Inside a small drone, the electronics sit above a battery that slides in from the rear, and one part has to carry them and guide the pack. Heights are from the hull floor, lengths from the battery's front face, backward positive. The battery is 30.8 wide, 75.8 long and 21.7 high. The floor has 2 mm holes at x ±17.6, at -5.4 and 57.6.

The main board's underside is at 26, with holes at x ±15, at 2.6 and 61.6; a thumb button presses it at 38.6. The GPS board's underside is at 32, with holes at x ±11.3, at -24.2 and -16.2; it weighs 7.5 g, and leads plug in beneath it. Bosses of the roof come down to 26 at x ±12, 70.1. The battery plug, its top at 14.7, stands in an open slot at -1.8 and mustn't lift. A stick-on aerial, 16 x 6, stands upright behind the main board. Yearly need: 20,000.

Everything here hangs on one level plate over the battery, so I make it a single ABS moulding that draws straight up and down. The plate is 1.2 mm thick, with its underside 0.3 mm above the pack.

Four legs, 22 mm long, reach the hull floor and are screwed from below. They stand just outside the battery. Between them, a skirt 6 mm deep on each side guides the pack with 0.2 mm of play and stiffens the plate.

The GPS shelf sticks out forward beyond the legs, so a flat plate would flap there. The skirts turn inward and run on under its rear posts as tapering ribs, which end about 3 mm inboard of the front posts.

Low bosses carry the main board, and an extra post stands 5 mm behind the button to take the thumb's push. A tongue reaches down to within 0.05 mm of the battery plug and keeps it in its slot. At the tail, a fin 16 mm wide holds the aerial upright.

The model, in CadQuery:

```python
"""Battery tray. The hull floor is at z = 9, the battery's front face at y = -18.6; +y points backward."""

import math
import cadquery as cq

WALL = 1.2
THIN_WALL = 1.0
DRAFT = 1.0
COVE = WALL / 2
RIB_COVE = WALL / 4
PILOT_D, PILOT_DEPTH, CLEAR_D, BOSS_D, WELL_D = 1.3, 4.8, 2.0, 3.5, 3.8
FLOOR_Z = 9
TAIL_SCREW = (12, 51.5)
BUTTON_Y = 20
TRAY_Z, TRAY_YS, TRAY_X, TRAY_NOSE_X = 31, (-45, -27.5, 55), 16.9, 13.4
TRAY_LEGS = [(17.6, -24), (17.6, 39)]
TRAY_WINDOWS = [(-8, 8, -41, -17.5), (-12, 12, -11, 4), (-12, 12, 8, 23), (-12, 12, 27, 39)]
TRAY_BOSS_Z, ANTENNA_FIN_Y = 35, 52.4
SKIRT_H, SKIRT_KNEE_Y, SKIRT_TIP, SKIRT_TIP_H, SKIRT_TAPER = 6, -22, (8, -43), 1, 9  # the skirts guide the battery, then turn inward and carry the GPS shelf
SHELF_GUSSET = [(TRAY_NOSE_X - 1, TRAY_YS[1] + 1), (TRAY_NOSE_X - 1, -34.3), (TRAY_NOSE_X + 2.1, TRAY_YS[1] + 1)]  # roofs each skirt where it passes the shelf's root
BATTERY_X, BATTERY_YS, BATTERY_ZS = 15.4, (-18.6, 57.2), (FLOOR_Z, 21.5, 30.7)
PLUG_H = 4.4
PLUG_WALL_Y = BATTERY_YS[0] - 0.05 - THIN_WALL
BOARD_Z = 35
BOARD_SCREWS = [(15, -16), (15, 43)]
GPS_Y = -37
GPS_Z = 41
GPS_POST_X = 11.3
GPS_POST_DYS = (-5.8, 2.2)
ANTENNA = (16, 6, 0.3)


def slope(angle):
    return math.tan(math.radians(angle))


def oblong(x0, x1, y0, y1):
    return [(x0, y0), (x1, y0), (x1, y1), (x0, y1)]


def rim(corners, z, inset=0.0):
    """The closed outline through counterclockwise corners (x, y) at height z, moved inward by inset."""
    points = [cq.Vector(x, y, z) for x, y in corners]
    moved = []
    for k, point in enumerate(points):
        a = (point - points[k - 1]).normalized()
        b = (points[(k + 1) % len(points)] - point).normalized()
        moved.append(point + cq.Vector(-a.y - b.y, a.x + b.x, 0) * (inset / (1 + a.dot(b))))
    return cq.Wire.makePolygon(moved, close=True)


def drafted(corners, root, tip, draft=DRAFT):
    """A wall that has the outline at z = root and narrows toward z = tip."""
    return cq.Solid.makeLoft([rim(corners, root), rim(corners, tip, abs(tip - root) * slope(draft))], True)


def slab(x0, x1, y0, y1):
    """A rectangle of the tray's plate."""
    return cq.Workplane("XY", origin=((x0 + x1) / 2, (y0 + y1) / 2, TRAY_Z)).rect(x1 - x0, y1 - y0).extrude(WALL)


def post(x, y, root, tip, d, draft=0.6):
    """A round boss or cored hole: d across at z = tip, wider toward z = root."""
    height = abs(tip - root)
    at = cq.Vector(x, y, root), cq.Vector(0, 0, math.copysign(1, tip - root))
    return cq.Solid.makeCone(d / 2 + height * slope(draft), d / 2, height, *at) if draft else cq.Solid.makeCylinder(d / 2, height, *at)


def bore(x, y, z0, z1, d):
    return post(x, y, z0, z1, d, 0)


def pilot(x, y, mouth, way, depth=PILOT_DEPTH, d=PILOT_D):
    return post(x, y, mouth - way * 0.1, mouth + way * depth, d - 0.06, 0.8)


def pairs(*points):
    return [(side * x, y) for x, y in points for side in (1, -1)]


top = TRAY_Z + WALL
gps_posts = [(x, GPS_Y + y) for x, y in pairs(*((GPS_POST_X, dy) for dy in GPS_POST_DYS))]

# plate
tray = (
    slab(-TRAY_X, TRAY_X, *TRAY_YS[1:]).edges("|Z").fillet(1.5)
    .union(slab(-TRAY_NOSE_X, TRAY_NOSE_X, TRAY_YS[0], TRAY_YS[1] + 4).edges("|Z").fillet(1.5))
    .union(cq.Workplane("XY", origin=(0, 0, TRAY_Z)).pushPoints(pairs(*TRAY_LEGS)).circle(2.4).extrude(WALL))
)
for window in TRAY_WINDOWS:
    tray = tray.cut(slab(*window).edges("|Z").fillet(2))
gusset = cq.Workplane("XY", origin=(0, 0, TRAY_Z)).polyline(SHELF_GUSSET).close().extrude(WALL)
tray = tray.union(gusset).union(gusset.mirror("YZ"))

# a wall beside the battery that runs on under the rear GPS posts, and tapers to its tip
(tip_x, tip_y), inner, end, low = SKIRT_TIP, BATTERY_X + 0.2, TRAY_LEGS[1][1], TRAY_Z - SKIRT_H
half = (TRAY_X - inner) / 2
plan = [(tip_x - half, tip_y), (tip_x + half, tip_y), (TRAY_X, SKIRT_KNEE_Y), (TRAY_X, end), (inner, end), (inner, SKIRT_KNEE_Y)]
under_tip = (
    cq.Workplane("YZ")
    .polyline([(tip_y, TRAY_Z - SKIRT_TIP_H), (tip_y, low - 1), (tip_y + SKIRT_TAPER, low - 1), (tip_y + SKIRT_TAPER, low)])
    .close()
    .extrude(TRAY_X)
)
skirt = cq.Workplane(obj=drafted(plan, TRAY_Z, low, 0.6)).cut(under_tip)
tray = tray.union(skirt).union(skirt.mirror("YZ"))

# coves along the skirts' roots: the straight inner side, and both sides of the part that turns inward
turn_y = (tip_y + SKIRT_KNEE_Y) / 2
root_middles = pairs(
    (inner, (SKIRT_KNEE_Y + end) / 2),
    ((tip_x - half + inner) / 2, turn_y),
    ((tip_x + half + TRAY_X) / 2, turn_y),
)
roots = [tray.edges(cq.selectors.NearestToPointSelector((x, y, TRAY_Z))).val() for x, y in root_middles]
tray = tray.newObject(roots).fillet(RIB_COVE)

# legs and plug wall
for x, y in pairs(*TRAY_LEGS):
    tray = tray.union(post(x, y, TRAY_Z, FLOOR_Z, BOSS_D - 0.1, 0.75))
tray = tray.union(drafted(oblong(-1.6, 1.6, PLUG_WALL_Y - 1.5, PLUG_WALL_Y), TRAY_Z + 0.5, BATTERY_ZS[1] + PLUG_H / 2 + 0.05))
tray = tray.union(slab(-1.7, 1.7, PLUG_WALL_Y - 1.7, -16))

# posts on top
for x, y in pairs(*BOARD_SCREWS):
    tray = tray.union(post(x, y, top, BOARD_Z, BOSS_D, DRAFT))
for x, y in gps_posts:
    tray = tray.union(post(x, y, top, GPS_Z, BOSS_D, DRAFT))
for x, y in pairs(TAIL_SCREW):
    tray = tray.union(post(x, y, top, TRAY_BOSS_Z, WELL_D + 2, 1))
tray = tray.union(post(0, BUTTON_Y + 5, top, BOARD_Z, 2.4))

# antenna fin
fin = oblong(-ANTENNA[0] / 2, ANTENNA[0] / 2, ANTENNA_FIN_Y, ANTENNA_FIN_Y + WALL)
tray = (
    tray.union(drafted(fin, top, top + ANTENNA[1] + 1.2, 0.7))
    .edges(cq.selectors.BoxSelector(
        (-ANTENNA[0] / 2 - 0.1, ANTENNA_FIN_Y - 0.1, top - 0.1),
        (ANTENNA[0] / 2 + 0.1, ANTENNA_FIN_Y + WALL + 0.1, top + 0.1),
    ))
    .fillet(COVE)
)

# screw holes
for x, y in pairs(TAIL_SCREW):
    tray = tray.cut(post(x, y, TRAY_Z - 0.1, TRAY_BOSS_Z - WALL, WELL_D, 1))
    tray = tray.cut(bore(x, y, TRAY_Z, TRAY_BOSS_Z + 1, CLEAR_D))
for x, y in pairs(*TRAY_LEGS):
    tray = tray.cut(pilot(x, y, FLOOR_Z, 1)).cut(post(x, y, top + 0.1, TRAY_Z - 3, 1.5))
for x, y in pairs(*BOARD_SCREWS):
    tray = tray.cut(pilot(x, y, BOARD_Z, -1))
for x, y in gps_posts:
    tray = tray.cut(pilot(x, y, GPS_Z, -1))

result = tray
```
